The touch screen of our lab pump sits in a sloped steel panel, and liquid must not get in round it. Design the front layer that closes the gap and gives the panel one clean face. The origin is the middle of the screen, with x across and y up the slope.

- Panel: side edges at x = ±73.7 mm (folded back with a 3 mm radius below y = 22), top edge at y = 44 with 17.5 mm corners. At y = −50 it bends down to the case front; the bend takes up the first 0.7 mm of the slope. Each side fold has a relief notch through the panel at both ends, at y = 22 to 23.5 and y = −50 to −48.5, from x = ±69.95 mm out to the edge.
- Screen glass: 105.5 × 67 mm, flush with the panel, in a 106.5 × 68 mm opening. The middle 98 × 54 mm must stay bare for viewing and touch.
- Four 4.2 mm standoffs end flush in the panel at (±59.5, ±30).

Gloved fingers and cloths with 70% ethanol pass over it daily. Yearly need: 3,000.

A 0.5 mm gap runs all round the glass, and this layer has to bridge it. Glass and panel are flush, so one flat film can be bonded to both. I use white PET, 0.3 mm thick, which stands up to ethanol and leaves only a low step at the window. It is die-cut, since it is flat and has one outline and one window.

The 98 × 54 mm window leaves 3.75 mm of film on the glass at the sides and 6.5 mm above and below. On the panel the bond is at least 9.5 mm wide.

The film covers nearly the whole slope, 146.4 × 92.5 mm, because a narrow frame round the glass would leave the four standoffs showing. Above y = 24 it stops 0.5 mm short of the sides and top, with 17 mm corners that run parallel to the panel's. At the bottom it starts 1 mm above the bend line, clear of that bend. At full width, its outer 2.5 mm at each side below y = 22 would hang free over the panel's rounded edge, up to 1.3 mm off the steel, where liquid can collect and a cloth can catch and peel it. So the sides below y = 24 come in by 3.8 mm, to x = ±69.4 mm, where their edges clear the relief notches and are bonded to flat steel. That leaves the four notches bare, so I have them filled with neutral-cure silicone, or liquid runs through them into the case. The silicone goes in after the film is bonded, because a smear of it on the panel would keep the adhesive from holding, and is wiped flush with the panel's face and edges.

CAD program (CadQuery, mm):

```python
"""Overlay."""

import cadquery as cq

WIDTH = 152
SLOPE_L = 94
COVER_T = 2
COVER_R = 18
COAT_GAP = 0.3
SCREEN_UP, SCREEN_W, SCREEN_H, FILM_T = 50, 98, 54, 0.3
HALF = WIDTH / 2 - COVER_T - COAT_GAP
SIDE_X, SIDE_Y = 69.4, 24  # below SIDE_Y the sides stay on flat steel, clear of the relief notches

window = (
    cq.Workplane("XY")
    .rect(SCREEN_W, SCREEN_H)
    .extrude(FILM_T)
    .edges("|Z")
    .fillet(0.5)
)

# The room beside the film for the panel's side folds and their notches, which are filled with silicone
folds = (
    cq.Workplane("XY")
    .pushPoints([(side * (SIDE_X + 5), SIDE_Y - SLOPE_L / 2) for side in (-1, 1)])
    .rect(10, SLOPE_L)
    .extrude(FILM_T)
)

overlay = (
    cq.Workplane("XY", origin=(0, 1 - SCREEN_UP, 0))
    .box(2 * HALF - 1, SLOPE_L - 1.5, FILM_T, centered=(True, False, False))
    .edges("|Z")
    .edges(">Y")
    .fillet(COVER_R - 1)
    .cut(folds)
    .edges("|Z")
    .edges(">>Y[1]")  # the corners of the steps at SIDE_Y
    .fillet(0.5)
    .cut(window)
)

result = overlay
```
